Housing of a pneumatic three-jaw gripper. Datum: axis and cap joint, z = 0; jaws at 0°, 120°, 240°; R is radius in mm.
- Piston: 105 bore, 7 bar, top stop z = 36; its 46 cup is 12.5 deep. At that stop its seal's groove ends at z = 28.85, and its guide ring's runs from z = 30.1 to 34.25.
- Wedge: 25 stem in a 28 × 12 bush, 6,500 N sideways; U-cup rod seal 25 × 31 × 2.8; 16-wide arms to R30 sink to z = 42.
- Jaws slide on z = 49. Cover: M8 at R74, ±25° from jaws; ø6 dowels R58, 35° and 205°.
- At 60°, 180°, 300°: ø15 springs, R43, seated z = 40.5; M8 wrist bolts, R63.
- Cap: M6 at R62, 30° then every 60°; ø6 dowel R61.5, 165°; air R57.3, 285° and 315°.
- Ports, z = 13.5: G1/4 at 285° (under piston) and 315° (above). G1/8 purge, 0°.
- Two ø6.4 switches, R61, 60°, 21 apart.
- Sensor blocks below jaws: face R63, M5 at z = 16 and 26.5, 8.5 clockwise from above; ø8 sensors R71.25.
- 300 yearly.

Bore and jaw deck must stay square to each other, so barrel and flange are one piece of 6061-T6, turned from bar, milled from both ends and from the side. Hard anodising gives the piston seal and the jaws a surface to run on.

The stem's bush belongs close under the deck, where the side load acts: 6,500 / (25 × 12) = 22 MPa. Bush and rod seal reach down into a 40 mm boss that hangs 12.2 mm into the bore. The piston's cup takes the boss with 0.3 mm to spare.

Flats at R63 leave 10.5 mm of wall for the sensor blocks' screws. The G1/4 holes stop 2.5 mm short of the bore, so their bottoms must be milled flat: an 11.8 drill taken to full diameter at that depth would break through with its 3.5 mm point. Air for the upper side rises to a cross drilling, and a scallop in the bore leads it past the piston's guide ring at the top stop. The purge port ends 4 mm short of the sensor's way; a riser and a duct in the deck lead round it to the wedge's well.

The model, in CadQuery:

```python
"""Body. Cylinder barrel and flange in one; z = 0 is the face for the cap."""

from math import cos, radians, sin
import cadquery as cq

JAW_ANGLES, NOTCH_ANGLES = (0, 120, 240), (60, 180, 300)
SWITCH_SIDE, PORT_SIDE = 60, 300
BARREL_H = 32.5
FLANGE_H = 16.5
BODY_H = BARREL_H + FLANGE_H
BARREL_D, BARREL_FLAT = 140, 63
LOBE_D, LOBE_FLAT = 180, 70.5
MOUNT_R, MOUNT_D = 63, 9.5  # three M8 bolts to the robot's wrist
LEAD_IN, SMALL_LEAD = 0.5, 0.3
THREADS = {"M3": (3, 0.5, 2.5), "M5": (5, 0.8, 4.2), "M6": (6, 1, 5), "M8": (8, 1.25, 6.8), "M10": (10, 1.5, 8.5),
           "G1/8": (9.728, 0.907, 8.8), "G1/4": (13.157, 1.337, 11.8)}
BORE_D, BORE_DEPTH, BORE_LEAD = 105, 36, (0.6, 1.2)
STEM_HOLE_D = 25.4
STEM_BUSH_D, STEM_BUSH_L = 28, 12  # H7 seat for a wrapped bush, ISO 3547; the whole thrust on one jaw puts 6,500 N, or 22 MPa, on it
BOSS_D, BOSS_H, BOSS_ROOT = 40, 12.2, 2  # hangs from the bore's roof, and holds bush and rod seal
ROD_GROOVE_D = 31
ROD_GROOVE_W = 3.15
ROD_GROOVE_LAND = 1.2
ROD_GROOVE_Z = BORE_DEPTH - BOSS_H + ROD_GROOVE_LAND
WELL_D, WELL_DEPTH, WELL_ARM_W, WELL_ARM_R = 32, 7.5, 18, 28  # room for the wedge in the deck
PORT_SPREAD, PORT_Z = 15, 13.5
OPEN_PORT, CLOSE_PORT = PORT_SIDE - PORT_SPREAD, PORT_SIDE + PORT_SPREAD
PORT_FACE_D, PORT_FACE_R, PORT_THREAD, PORT_DEPTH = 25, 68.5, 9, 13.5
CROSS_Z, PLUG_SEAT_D, PLUG_SEAT_R, PLUG_THREAD = 31, 8.5, 68, 6.5
PASSAGE_R, PASSAGE_D, PASSAGE_DEPTHS = 57.3, 4, {OPEN_PORT: PORT_Z, CLOSE_PORT: CROSS_Z - 0.5}
CROSS_D, SCALLOP_D, SCALLOP_DEPTH = 3.5, 20, 1.5  # the scallop leads the air past the piston's guide ring
PURGE_Z, PURGE_THREAD, PURGE_DEPTH = BARREL_H + FLANGE_H / 2, 8, 10.5
RISER_R, DUCT_W, DUCT_DEPTH, DUCT_OFFSET = 80.5, 4, 3, 7.5  # the purge air's own way to the well
ARROW_PAIR, ARROW_OFFSET, ARROW_SIZE, ARROW_Z, ARROW_LINE, ARROW_DEPTH = 18, 8.5, 5, 39.5, 1, 0.3
SLOT_R, SLOT_OFFSET, SLOT_D, SLOT_NECK, SLOT_MOUTH, SLOT_STEP_R = 61, 10.5, 6.5, 4.8, 7, 65
CAP_SCREW_R = 62
CAP_SCREW_THREAD = 11.5
CAP_SCREW_ANGLES = tuple(range(30, 360, 60))
CAP_DOWEL_R, CAP_DOWEL_ANGLE = 61.5, 165  # clocks the cap to the body, in one position only
COVER_SCREW_R = 74
COVER_SCREW_SPREAD = 25
COVER_SCREW_ANGLES = tuple(a + s * COVER_SCREW_SPREAD for a in JAW_ANGLES for s in (-1, 1))
DOWEL_L = 16
DOWEL_R = 58
DOWEL_ANGLES = (35, 205)
DOWEL_PRESS_D = 5.97
POST_R = 43
SPRING_POCKET_D = 16
SPRING_POCKET = 8.5
CLAMP_T = 16.5
CLAMP_H = 22.5
CLAMP_SCREW_Y = 8.5
CLAMP_SCREW_Z = 5.25
CLAMP_Z = BARREL_H - CLAMP_H / 2  # its top bears under the flange
CLAMP_THREAD = 7.5
SENSOR_WAY_D = 8.2
SENSOR_R = BARREL_FLAT + CLAMP_T / 2


def polar(r, angle, across=0):
    a = radians(angle)
    return r * cos(a) - across * sin(a), r * sin(a) + across * cos(a)


def circle_of(r, angles):
    return [polar(r, a) for a in angles]


def side(angle, r, z, across=0):
    """A plane on the flank, looking outward, its y upward."""
    return cq.Plane((*polar(r, angle, across), z), (*polar(1, angle + 90), 0), (*polar(1, angle), 0))


def from_top(points, z):
    return [cq.Plane((x, y, z), (1, 0, 0), (0, 0, 1)) for x, y in points]


def from_below(points, z=0):
    return [cq.Plane((x, y, z), (1, 0, 0), (0, 0, -1)) for x, y in points]


def drill_depth(thread, depth):
    return round(depth + 1.5 * THREADS[thread][1] + 0.05, 1)


def hole(part, places, d, depth):
    """Cut a round hole down from each plane; a negative depth cuts outward."""
    for place in places:
        part = part.cut(cq.Workplane(place).circle(d / 2).extrude(-depth))
    return part


def lead_in(part, places, d, size=LEAD_IN):
    cone = cq.Solid.makeCone(d / 2 - size, d / 2 + size, 2 * size, cq.Vector(0, 0, -2 * size))
    for place in places:
        part = part.cut(cq.Workplane(obj=cone.moved(place.location)))
    return part


def tapped(part, places, thread, depth, drilled=None):
    part = hole(part, places, THREADS[thread][0], depth)
    return hole(part, places, THREADS[thread][2], drilled or drill_depth(thread, depth))


def trefoil(d, flat, first, z, height):
    """A disc with three flats, the first of them facing that angle."""
    base = cq.Workplane("XY", origin=(0, 0, z))
    triangle = base.transformed(rotate=(0, 0, first + 180)).polygon(3, 4 * flat).extrude(height)
    return base.circle(d / 2).extrude(height).intersect(triangle)


SLOT_CENTRES = [polar(SLOT_R, SWITCH_SIDE, s * SLOT_OFFSET) for s in (-1, 1)]


def arrowheads():
    """Corners of the four engraved arrowheads: apart over the opening port, together over the closing one."""
    half = ARROW_SIZE / 2
    places = [(pair * ARROW_PAIR + s * ARROW_OFFSET, -pair * s) for pair in (-1, 1) for s in (-1, 1)]
    return [[(x + way * half, 0), (x - way * half, way * half), (x - way * half, -way * half)] for x, way in places]


CAP_DOWEL = polar(CAP_DOWEL_R, CAP_DOWEL_ANGLE)
SCALLOP_R = BORE_D / 2 + SCALLOP_DEPTH - SCALLOP_D / 2
DUCT = [(RISER_R, 0), (RISER_R, DUCT_OFFSET), (WELL_ARM_R + DUCT_OFFSET, DUCT_OFFSET), (WELL_ARM_R, 0)]

body = trefoil(BARREL_D, BARREL_FLAT, JAW_ANGLES[0], 0, BARREL_H).union(
    trefoil(LOBE_D, LOBE_FLAT, NOTCH_ANGLES[0], BARREL_H, FLANGE_H))

# Bore, and the boss with its rod seal groove and bush seat
bore, boss, stem, bush = BORE_D / 2, BOSS_D / 2, STEM_HOLE_D / 2, STEM_BUSH_D / 2
end, groove, floor = BORE_DEPTH - BOSS_H, ROD_GROOVE_Z, BODY_H - WELL_DEPTH
cavity = (
    cq.Workplane("XZ")
    .moveTo(0, 0)
    .lineTo(bore + BORE_LEAD[0], 0)
    .lineTo(bore, BORE_LEAD[1])
    .lineTo(bore, BORE_DEPTH)
    .lineTo(boss + BOSS_ROOT, BORE_DEPTH)
    .tangentArcPoint((boss, BORE_DEPTH - BOSS_ROOT), relative=False)
    .lineTo(boss, end)
    .lineTo(stem + SMALL_LEAD, end)
    .lineTo(stem, end + SMALL_LEAD)
    .lineTo(stem, groove)
    .lineTo(ROD_GROOVE_D / 2, groove)
    .lineTo(ROD_GROOVE_D / 2, groove + ROD_GROOVE_W)
    .lineTo(stem, groove + ROD_GROOVE_W)
    .lineTo(stem, floor - STEM_BUSH_L)
    .lineTo(bush, floor - STEM_BUSH_L)
    .lineTo(bush, floor - LEAD_IN)
    .lineTo(bush + LEAD_IN, floor)
    .lineTo(0, floor)
    .close()
    .revolve(360, (0, 0, 0), (0, 1, 0))
)
body = body.cut(cavity)
body = hole(body, from_top([polar(SCALLOP_R, CLOSE_PORT)], BORE_DEPTH), SCALLOP_D, BORE_DEPTH - CROSS_Z)

# Well for the wedge, spring pockets and dowel holes
deck = cq.Workplane("XY", origin=(0, 0, BODY_H))
well = deck.circle(WELL_D / 2).extrude(-WELL_DEPTH)
for angle in JAW_ANGLES:
    well = well.union(
        deck.center(*polar(WELL_ARM_R / 2, angle))
        .slot2D(WELL_ARM_R + WELL_ARM_W, WELL_ARM_W, angle)
        .extrude(-WELL_DEPTH)
    )
body = body.cut(well)
pockets = from_top(circle_of(POST_R, NOTCH_ANGLES), BODY_H)
body = hole(body, pockets, SPRING_POCKET_D, SPRING_POCKET)
body = lead_in(body, pockets, SPRING_POCKET_D)
dowels = from_top(circle_of(DOWEL_R, DOWEL_ANGLES), BODY_H) + from_below([CAP_DOWEL])
body = hole(body, dowels, DOWEL_PRESS_D, DOWEL_L / 2)
body = lead_in(body, dowels, DOWEL_PRESS_D)

# Bolt holes, sensor ways and switch slots
body = hole(body, from_top(circle_of(MOUNT_R, NOTCH_ANGLES), BODY_H), MOUNT_D, BODY_H)
body = hole(body, from_top(circle_of(COVER_SCREW_R, COVER_SCREW_ANGLES), BODY_H), THREADS["M8"][0], FLANGE_H)
body = hole(body, from_top(circle_of(SENSOR_R, JAW_ANGLES), BODY_H), SENSOR_WAY_D, FLANGE_H)
body = tapped(body, from_below(circle_of(CAP_SCREW_R, CAP_SCREW_ANGLES)), "M6", CAP_SCREW_THREAD)
for x, y in SLOT_CENTRES:
    slot = cq.Workplane(cq.Plane((x, y, 0), (*polar(1, SWITCH_SIDE), 0), (0, 0, 1)))
    step = SLOT_STEP_R - SLOT_R
    body = (
        body.cut(slot.circle(SLOT_D / 2).extrude(BODY_H))
        .cut(slot.rect(step, SLOT_NECK, centered=(False, True)).extrude(BODY_H))
        .cut(slot.center(step, 0).rect(LOBE_FLAT - SLOT_R, SLOT_MOUTH, centered=(False, True)).extrude(BODY_H))
    )

# Upright passages
for angle, depth in PASSAGE_DEPTHS.items():
    body = hole(body, from_below([polar(PASSAGE_R, angle)]), PASSAGE_D, depth)

# G1/4 ports to ISO 228, and the plugged cross drilling to the piston's top
ports = [side(a, PORT_FACE_R, PORT_Z) for a in (OPEN_PORT, CLOSE_PORT)]
body = hole(body, ports, PORT_FACE_D, -(BARREL_D / 2 - PORT_FACE_R + 1))
body = tapped(body, ports, "G1/4", PORT_THREAD, PORT_DEPTH)
plug = [side(CLOSE_PORT, PLUG_SEAT_R, CROSS_Z)]
body = hole(body, plug, PLUG_SEAT_D, -(LOBE_D / 2 - PLUG_SEAT_R))
body = tapped(body, plug, "M5", PLUG_THREAD, PLUG_SEAT_R - PASSAGE_R)
body = hole(body, plug, CROSS_D, PLUG_SEAT_R - bore + 1)

# G1/8 purge port. It ends short of the first sensor way; a riser, and a duct in the deck, lead round that to the well
body = tapped(body, [side(JAW_ANGLES[0], LOBE_D / 2, PURGE_Z)], "G1/8", PURGE_THREAD, PURGE_DEPTH)
body = hole(body, from_top(DUCT[:1], BODY_H), DUCT_W, BODY_H - PURGE_Z)
for (x0, y0), (x1, y1) in zip(DUCT, DUCT[1:]):
    run = cq.Vector(x1 - x0, y1 - y0, 0)
    middle = cq.Plane(((x0 + x1) / 2, (y0 + y1) / 2, BODY_H), run, (0, 0, 1))
    body = body.cut(cq.Workplane(middle).slot2D(run.Length + DUCT_W, DUCT_W).extrude(-DUCT_DEPTH))

clamp_screws = [side(a, BARREL_FLAT, CLAMP_Z + s * CLAMP_SCREW_Z, -CLAMP_SCREW_Y) for a in JAW_ANGLES for s in (-1, 1)]
body = tapped(body, clamp_screws, "M5", CLAMP_THREAD)

flank = side(PORT_SIDE, LOBE_FLAT, ARROW_Z)
for corners in arrowheads():
    outer = cq.Workplane(flank).polyline(corners).close().offset2D(ARROW_LINE / 2).extrude(-ARROW_DEPTH)
    inner = cq.Workplane(flank).polyline(corners).close().offset2D(-ARROW_LINE / 2).extrude(-ARROW_DEPTH)
    body = body.cut(outer.cut(inner))

result = body
```
